The screen of our delivery robot stands on a hollow aluminium column, 160 × 40 mm, and this piece joins that column to the deck. The column is welded on top of it. All positions are from the column's centre.

- Below: a packer of 184 × 64 mm, centred 8 mm ahead. Four M6 × 20 screws come up through 9.4 mm of deck and packer, at ±62 mm across and ±8 mm along.
- Cables: five, up to 4.5 mm thick, pass down in a round-ended rubber comb of 76.8 × 20.8 mm, which must be squeezed by 0.8 mm.
- Cover: its 187 × 67 mm opening round the packer must be hidden.
- Room: cargo wall 41 mm behind; the cover's edge starts to round 49 mm ahead; an antenna base 108 mm to one side.
- Load: 200 N on the screen, 689 mm above the underside.

It is in plain sight and wiped daily. 200 a year.

The foot must weld to an aluminium column, take screws from below and look finished. I use 7.94 mm 5052 plate, laser cut, with its upper edge rounded to 3 mm on a mill, then drilled and tapped. It is painted after welding.

At 200 × 76 mm it covers the opening on all sides, by 2.5 mm at the rear and 6.5 mm elsewhere. The 76 × 20 mm slot squeezes the comb.

Tapping the plate itself needs no nuts inside the column, and the M6 screws engage its full thickness, 1.3 diameters. Pushed rearward, the screen puts 138 N m on the joint. Levered about the packer's rear edge, each front screw then pulls 1.7 kN. It stands 12 mm from the column's front wall, so its pull spreads over only some 30 mm of the plate's width, and alone that strip would bend to about 65 MPa, which is also the least yield of 5052 softened by the weld. But the column's side wall, 18 mm from the screw, holds the plate too, over some 33 mm. Strips are stiff as width over length cubed, so 30/12³ against 33/18³ shares the pull about 3 to 1. That leaves about 50 MPa at the front wall, so the plate holds, though with little to spare.

CAD program (CadQuery, mm):

```python
"""Column foot. The origin lies under the plate's middle, 10 mm ahead of the column's centre; -y points forward."""

import cadquery as cq

SIDES = (-1, 1)  # the robot's right, then its left
CORNERS = [(sx, sy) for sy in SIDES for sx in SIDES]  # the front pair first
PLATE_T = 7.94
COLUMN_Y = -268
FOOT, FOOT_Y, FOOT_EDGE = (200, 76, 8), -278, 3
FOOT_BOLTS = [(sx * 62, COLUMN_Y + sy * 8) for sx, sy in CORNERS]
FOOT_SLOT = (76, 20)

length, width, corner_r = FOOT
foot = (
    cq.Workplane("XY")
    .box(length, width, PLATE_T, centered=(True, True, False))
    .edges("|Z")
    .fillet(corner_r)
    .faces(">Z")
    .edges()
    .fillet(FOOT_EDGE)
)
slot = (
    cq.Workplane("XY")
    .center(0, COLUMN_Y - FOOT_Y)
    .slot2D(*FOOT_SLOT)
    .extrude(PLATE_T)
)
bolts = (
    cq.Workplane("XY")
    .pushPoints([(x, y - FOOT_Y) for x, y in FOOT_BOLTS])
    .circle(3)  # M6
    .extrude(PLATE_T)
)

result = foot.cut(slot).cut(bolts)
```
